A gear motor of about 23 kg hangs from a conveyor or mixer by this flange alone. The machine has a 160 mm round face with a 110 mm recess, 4 mm deep, and four M8 threads on a 130 mm circle at 45 degrees to the vertical; the screws go in from behind. Measured back from that face, the gear case offers five M10 threads at 23 mm, on a 125 mm circle at the top and 25 degrees above and below the horizontal on each side, a 96 mm register that stands forward to 18 mm, and its front wall at 44 mm, while a sprocket hub of up to 90 mm may reach 8 mm into the middle; the flange passes on 327 N m in either direction and a 3,000 N pull on the shaft, gets hosed down, and is needed 6,000 times a year.

Two bolt patterns have to be joined with room for the M8 screws between them. The disc is 13 mm thick, which leaves 31 mm to the case's front wall for the M8 screws. Five short legs reach back from it to the case at 23 mm.

The M10 screws go in from the machine's side. Their heads are 10 mm high and sit on seats 11.5 mm deep, so they end 1.5 mm below the mounting face and the flange still lies flat. Each screw passes on 327 / 0.0625 / 5 = 1,050 N of the torque.

The spigot is 3.5 mm high in a 4 mm recess, so the face seats first. The legs are turned out to 96 mm for the case's register, and the 94 mm opening clears the sprocket hub by 2 mm all round.

It is die cast in A380. Pockets from behind leave 4 mm behind the mounting face, since a solid 13 mm disc would shrink and turn porous. The four slots are open to the rim and end in 12 mm holes, so the M8 screws need washers.

The model, in build123d:

```python
"""Output flange."""

from functools import cache
from math import cos, radians, sin, tan
from build123d import *

LEGS = 23
STOCK = 0.5
DRAFT = 1.5
WALL = 4
DIAGONALS = (45, 135, 225, 315)


def polar(r, angle, about=(0, 0)):
    return about[0] + r * cos(radians(angle)), about[1] + r * sin(radians(angle))


def rect(x0, x1, y0, y1):
    (x0, x1), (y0, y1) = sorted((x0, x1)), sorted((y0, y1))
    return [(x0, y0), (x1, y0), (x1, y1), (x0, y1)]


CLEAR = {3: 3.4, 4: 4.5, 5: 5.5, 6: 6.6, 8: 8.4, 10: 11}
FLANGE_R, FLANGE_T, FLANGE_BORE, SPIGOT_R, SPIGOT_H, SLOT_R, SLOT_W = 80, 13, 47, 55, 3.5, 65, 12
REGISTER_R, REGISTER = 48, 18  # centres the legs on the case
LEG_ANGLES, LEG_R, LEG_SEAT = (90, 25, -25, 155, 205), 62.5, 11.5
LEG_SCREWS, SLOT_ENDS = [polar(LEG_R, a) for a in LEG_ANGLES], [polar(SLOT_R, a) for a in DIAGONALS]
TOP_BOSS, SIDE_BOSS = rect(36, 73, -9.5, 9.5), [(34, -15.5), (72.5, -9.5), (72.5, 9.5), (34, 15.5)]
TOP_POCKET, SIDE_POCKET = rect(41.5, 54.8, -5.5, 5.5), [(41.5, -9.3), (54.8, -8.3), (54.8, 8.3), (41.5, 9.3)]
BACK_POCKETS = [(50.3, 75, -13, 13), (72.8, 77.5, -38, 38), (73.5, 78, 79, 88.5), (65, 77, 77, 82), (68, 77, 33.5, 38.5), (68, 77, -38.5, -33.5),
                (50.3, 56.3, 36.5, 79), (54, 77, 53, 60.5), (50.3, 56.3, -85, -36.5), (54, 77, -60.5, -53), (50.3, 77, -88, -77)]  # radii and angles
CUT = Mode.SUBTRACT


def turned(outline):
    """A closed outline of (radius, z), revolved."""
    with BuildPart() as body:
        with BuildSketch(Plane.XZ):
            Polygon(*outline, align=None)
        revolve(axis=Axis.Z)
    return body.part


def rod(r, z0, z1, taper=0):
    """A round from z0 to z1 that narrows by the taper."""
    return turned([(0, z0), (r, z0), (r - abs(z1 - z0) * tan(radians(taper)), z1), (0, z1)])


def drafted(outline, z0, z1, corner=0, taper=DRAFT):
    """A polygon or sketch drawn from z0 to z1, narrowing by the taper."""
    with BuildPart() as body:
        with BuildSketch() as base:
            Polygon(*outline, align=None) if isinstance(outline, list) else add(outline)
            if corner:
                fillet(base.vertices(), corner)
        extrude(amount=abs(z1 - z0))
        if taper:
            draft(body.faces().filter_by(Axis.Z, reverse=True), Plane.XY, taper)
    return Pos(0, 0, z0) * (body.part if z1 > z0 else body.part.mirror(Plane.XY))


def legs(top, side, z0, z1, corner=3, taper=DRAFT):
    return [Rot(Z=angle) * drafted(top if angle == 90 else side, z0, z1, corner, taper) for angle in LEG_ANGLES]


def sector(r0, r1, a0, a1):
    with BuildSketch() as flat:
        Polygon((0, 0), polar(2 * r1, a0), polar(2 * r1, a1), align=None)
        Circle(r1, mode=Mode.INTERSECT)
        Circle(r0, mode=CUT)
    return flat.sketch


@cache
def flange_casting():
    with BuildPart() as flange:
        add(turned([(0, -SPIGOT_H - STOCK), (SPIGOT_R + 0.4, -SPIGOT_H - STOCK), (SPIGOT_R + 0.6, -STOCK), (FLANGE_R, -STOCK),
                    (FLANGE_R - 0.3, FLANGE_T), (0, FLANGE_T)]))
        fillet(flange.edges().sort_by(Axis.Z)[-1], 1)
        add(legs(TOP_BOSS, SIDE_BOSS, FLANGE_T - 0.5, LEGS + STOCK))
        back = [drafted(sector(*pocket), LEGS + 1, WALL, 1.5) for pocket in BACK_POCKETS]
        add(back + [pocket.mirror(Plane.YZ) for pocket in back], mode=CUT)
        add([turned([(0, -5), (FLANGE_BORE + 0.5, -5), (FLANGE_BORE, FLANGE_T), (FLANGE_BORE + 0.5, 25), (0, 25)]),
             *legs(TOP_POCKET, SIDE_POCKET, LEGS + 1, FLANGE_T, 2)], mode=CUT)
        half = (SLOT_W - STOCK) / 2
        slot = drafted(rect(SLOT_R - half, 95, -half, half), FLANGE_T + 1, -1, half - 0.1)
        add([Rot(Z=angle) * slot for angle in DIAGONALS], mode=CUT)
        add([drafted(sector(57.5, 76, a - 6, a + 6), -1, FLANGE_T - 3.5, 1.5, 3) for a in (68.5, 111.5, 248.5, 291.5)], mode=CUT)
        add([Rot(Z=a) * Pos(LEG_R) * (rod(8.9, -5, LEG_SEAT, DRAFT) + rod(5.4, 0, 25, 1)) for a in LEG_ANGLES], mode=CUT)
    return flange.part


with BuildPart() as flange:
    add(flange_casting())
    add(turned([(40, -SPIGOT_H), (SPIGOT_R - 0.7, -SPIGOT_H), (SPIGOT_R, 0.7 - SPIGOT_H), (SPIGOT_R, 0), (85, 0), (85, LEGS),
                (REGISTER_R, LEGS), (REGISTER_R, REGISTER - 1), (40, REGISTER - 1)]), mode=Mode.INTERSECT)
    with Locations(*LEG_SCREWS):
        Hole(CLEAR[10] / 2)
    with Locations(*SLOT_ENDS):
        Hole(SLOT_W / 2)

result = flange.part
```
